Optical encoder, fixed half: I need the body that holds lamp and circuit board in line with a turning glass disc. Z = 0 is its seat on the motor; angles run from +X.

- Seat: flat to radius 32.3, with a central boss 34 mm across and 4.9 high. Three M2.5 threads at radius 28.5, from 30 degrees every 120.
- Disc: 44 mm across, at Z = 6.8 to 7.8, up to 5000 rpm.
- Lamp: 4.6 mm across, standing on Z = 2 at radius 20.3, 90 degrees. Two legs, 2.54 mm apart, run outward and up to radius 27.5.
- Board: underside at Z = 10, 1.6 thick. Screw holes at radius 27, from 60 degrees every 120; two 1.5 mm locating holes at radius 24.4, 135 and 225 degrees.

The whole must shift 0.3 mm each way on its seat for trimming. It runs at about 80 °C; keep dust off the disc. 20,000 a year.

At 80 °C the lamp and the board must hold their places, so I use PPS with 40 % glass, which is stiff and creeps little. One moulding then sets every height from the same seat.

The floor is 2 mm thick and 63 mm across. Its bore of 34.6 mm and its 3.1 mm screw holes both leave the 0.3 mm for trimming. A wall 1.8 mm thick rises from the floor to Z = 10 to keep dust out, which it does all round with the help of a porch at the lamp's doorway; it clears the disc by about 1.5 mm.

Three posts, 5 mm across at the top, carry the board, with 1.9 mm holes for thread-forming screws. Two 1.3 mm pegs on the wall's top locate it.

The lamp stands in a cradle of 4.7 mm bore. A doorway about 4 mm wide, open at the top, lets the legs through the wall and splits the cradle into two jaws. Being open upward, it needs no side core in the mould.

By itself the doorway would let dust in: it leaves the wall open about 4 mm wide and 8 mm high, right beside the disc. So it leads into a porch, whose sides, at least 1.2 mm thick, join the wall and stand round the rising legs up to Z = 10. The porch ends at radius 29.9, and the board, 61 mm across, roofs it. It too is open upward until then, so the lamp still drops in from above, and nothing has to be sealed by hand.

The model, in CadQuery:

```python
"""Encoder base. A floor round the bearing boss, a dust wall round the disc, and posts and pegs for the board."""

import math
import cadquery as cq

COVER_Z = 79.5
REAR_BOSS_D = 34
BOARD_T = 1.6
TRACK_R = 20.3
LAMP_ANGLE = 90
BASE_FLOOR_T = 2
BASE_WALL_R = 23.5
BASE_WALL_T = 1.8
BASE_D = 63
BASE_TRIM = 0.3  # each way on the central boss and the screws, for trimming
BASE_SCREW_R, BASE_SCREW_ANGLE, POST_R, POST_ANGLE, POST_D, POST_HOLE_D = 28.5, 30, 27, 60, 5, 1.9
PEG_R = 24.4
PEG_ANGLES = (135, 225)
PEG_D = 1.3
ENCODER_BOARD_Z = 89.5
LAMP_D = 4.6
LAMP_LEG_R = 27.5
LAMP_PITCH = 2.54


def polar(r, degrees):
    return r * math.cos(math.radians(degrees)), r * math.sin(math.radians(degrees))


def spaced(count, first=0):
    return [first + k * 360 / count for k in range(count)]


def rearward(z):
    return cq.Plane((0, 0, z), (1, 0, 0), (0, 0, 1))


def forward(z):
    return cq.Plane((0, 0, z), (1, 0, 0), (0, 0, -1))


def outline(corners):
    """A sketch through corners (x, y) or (x, y, radius)."""
    wire = cq.Wire.makePolygon([cq.Vector(c[0], c[1], 0) for c in corners], close=True)
    s = cq.Sketch().face(wire)
    for x, y, radius in (c for c in corners if len(c) == 3):
        s = s.vertices(cq.selectors.NearestToPointSelector((x, y, 0))).fillet(radius).reset()
    return s


def pins(r, angles, d, plane):
    """Circles on a pitch circle, to be extruded along the plane's normal."""
    return cq.Workplane(plane).pushPoints([polar(r, a * plane.zDir.z) for a in angles]).circle(d / 2)


BASE_SCREW_ANGLES = spaced(3, BASE_SCREW_ANGLE)
POST_ANGLES = spaced(3, POST_ANGLE)
BASE_H = ENCODER_BOARD_Z - COVER_Z

bore, r0, r1 = REAR_BOSS_D / 2 + BASE_TRIM, BASE_WALL_R, BASE_WALL_R + BASE_WALL_T
# A half section of corners (r, z), to be revolved
section = [(bore + 0.3, 0), (BASE_D / 2, 0), (BASE_D / 2 - 0.05, BASE_FLOOR_T), (r1 + 0.1, BASE_FLOOR_T, 0.4), (r1, BASE_H), (r0, BASE_H),
           (r0 - 0.1, BASE_FLOOR_T, 0.4), (bore, BASE_FLOOR_T), (bore, 0.3)]
p = cq.Workplane("XZ").placeSketch(outline(section)).revolve(360, (0, 0, 0), (0, 1, 0))
p = p.union(pins(POST_R, POST_ANGLES, POST_D + 0.2, rearward(1)).extrude(BASE_H - 1, taper=0.7))
p = p.cut(pins(POST_R, POST_ANGLES, POST_HOLE_D, forward(BASE_H)).extrude(BASE_H - BASE_FLOOR_T, taper=0.5))
p = p.union(pins(PEG_R, PEG_ANGLES, PEG_D, rearward(BASE_H)).extrude(BOARD_T, taper=1))
p = p.cut(pins(BASE_SCREW_R, BASE_SCREW_ANGLES, 2.5 + 2 * BASE_TRIM, rearward(0)).extrude(BASE_FLOOR_T + 1))

# A cradle for the lamp, and a doorway for its legs into a porch, which the board roofs against dust
p = p.union(pins(TRACK_R, [LAMP_ANGLE], LAMP_D + 1.8, rearward(BASE_FLOOR_T)).extrude(2, taper=1))
p = p.cut(pins(TRACK_R, [LAMP_ANGLE], LAMP_D + 0.1, rearward(BASE_FLOOR_T)).extrude(2))
side, end = LAMP_PITCH / 2 + 0.6, LAMP_LEG_R + 0.8
porch = [(r0 + 0.5, -side - 1.6), (end + 1.6, -side - 1.6, 1), (end + 1.6, side + 1.6, 1), (r0 + 0.5, side + 1.6)]
doorway = [(0, -side), (end, -side, 0.5), (end, side, 0.5), (0, side)]
p = p.union(
    cq.Workplane(rearward(1))
    .transformed(rotate=(0, 0, LAMP_ANGLE))
    .placeSketch(outline(porch))
    .extrude(BASE_H - 1, taper=1)
)
p = p.cut(
    cq.Workplane(rearward(BASE_FLOOR_T))
    .transformed(rotate=(0, 0, LAMP_ANGLE))
    .placeSketch(outline(doorway))
    .extrude(BASE_H, taper=-1.4)
)

result = p
```
